In a 480 V class motor, each side of each tooth coil must be insulated from the stator iron and from the coil next to it.

- The tooth is 6 mm wide with parallel flanks, from 21 to 34.7 mm off the motor's axis. Slot corners have a radius of 0.5 mm.
- Teeth stand 30° apart, and each coil side may use its half of the slot, up to the middle plane.
- The iron is 75.95 mm long. Past each end, a moulded cap of the tooth's width stands 5 mm high: it continues the flank for 3 mm, then rounds over with a radius of 2 mm.
- The coil is wound on the tooth with the slots open, after this piece is in place; the slots close later.
- At least 3 mm of surface path from wire to iron.
- Insulation class F (155 °C); resin is poured round it afterwards.
- 480,000 a year, two to a tooth, one on each flank, the second turned end for end.

Slot space is copper space, so the insulation should be thin and still wrap the coil side completely. PPSU film of 0.25 mm does this and stands the class F heat. Steel-rule dies cut it cheaply as a flat blank, and four hot creases give it its folds.

The film runs along the yoke, down the tooth's flank and across the tip, with a flap at each end. The flaps stay open while the coil is wound, then close over it along the slot's middle. They overlap between 27.5 and 32 mm from the axis, so a wire has no straight way out. The outer flap stays 0.1 mm short of the middle plane, which leaves room for the neighbouring coil's film.

The length is 81.95 mm, 3 mm past the iron at each end. The shortest way from wire to iron is then over that end: 3 mm plus the film's thickness, 3.25 mm. The creases follow the slot's 0.5 mm corners, so the film lies close to the iron and passes heat.

The part in build123d (millimetres):

```python
"""Slot liner."""

import math
from functools import cache
from build123d import *

SLOTS, LAMINATIONS, LAMINATION_T = 12, 217, 0.35
SLOT_PITCH = 360 / SLOTS
CORE_L = LAMINATIONS * LAMINATION_T
TOOTH_W = 6
TIP_Y = 21
YOKE_Y = 34.7
SLOT_R = 0.5
LINER_T, LINER_OVER, LINER_OFF, LINER_GAP, LINER_LAP = 0.25, 3, 0.1, 0.05, (27.5, 32)


def outline(corners, plane=Plane.XY):
    """A face through corners (x, y) or (x, y, radius)."""
    area = sum(a[0] * b[1] - a[1] * b[0] for a, b in zip(corners, corners[1:] + corners[:1]))
    with BuildSketch(plane) as sketch:
        Polygon(*[corner[:2] for corner in corners[::1 if area > 0 else -1]], align=None)
        for x, y, *radius in corners:
            if radius and radius[0]:
                fillet(sketch.vertices().sort_by_distance((x, y, 0))[0], radius[0])
    return sketch.sketch


HALF_SLOT = math.radians(SLOT_PITCH / 2)
LINER_L = CORE_L + 2 * LINER_OVER


def beside_slot(off, y):
    """The point at y, to the right of a tooth, that lies this far off the slot's middle."""
    return (y * math.tan(HALF_SLOT) - off / math.cos(HALF_SLOT), y)


def liner_corners(inside=0):
    """A liner's outer face, or one that lies inside it: along the outer flap, the yoke, the flank and the tooth's tip, and back up the inner flap."""
    outer, inner, r = LINER_OFF + inside, LINER_OFF + LINER_T + LINER_GAP + inside, SLOT_R - inside
    return [(*beside_slot(outer, LINER_LAP[0] + inside * math.sin(HALF_SLOT)), 0), (*beside_slot(outer, YOKE_Y - inside), r),
            (TOOTH_W / 2 + inside, YOKE_Y - inside, r), (TOOTH_W / 2 + inside, TIP_Y + inside, r),
            (*beside_slot(inner, TIP_Y + inside), r), (*beside_slot(inner, LINER_LAP[1] + inside * math.sin(HALF_SLOT)), 0)]


@cache
def make_slot_liner():
    """It is wound over with its flaps open; they then close round the coil's side and lap. The shortest way from wire to iron is 3.25, over its end."""
    with BuildPart() as liner:
        extrude(outline(liner_corners() + liner_corners(LINER_T)[::-1]), LINER_L)
    return liner.part


result = make_slot_liner()
```
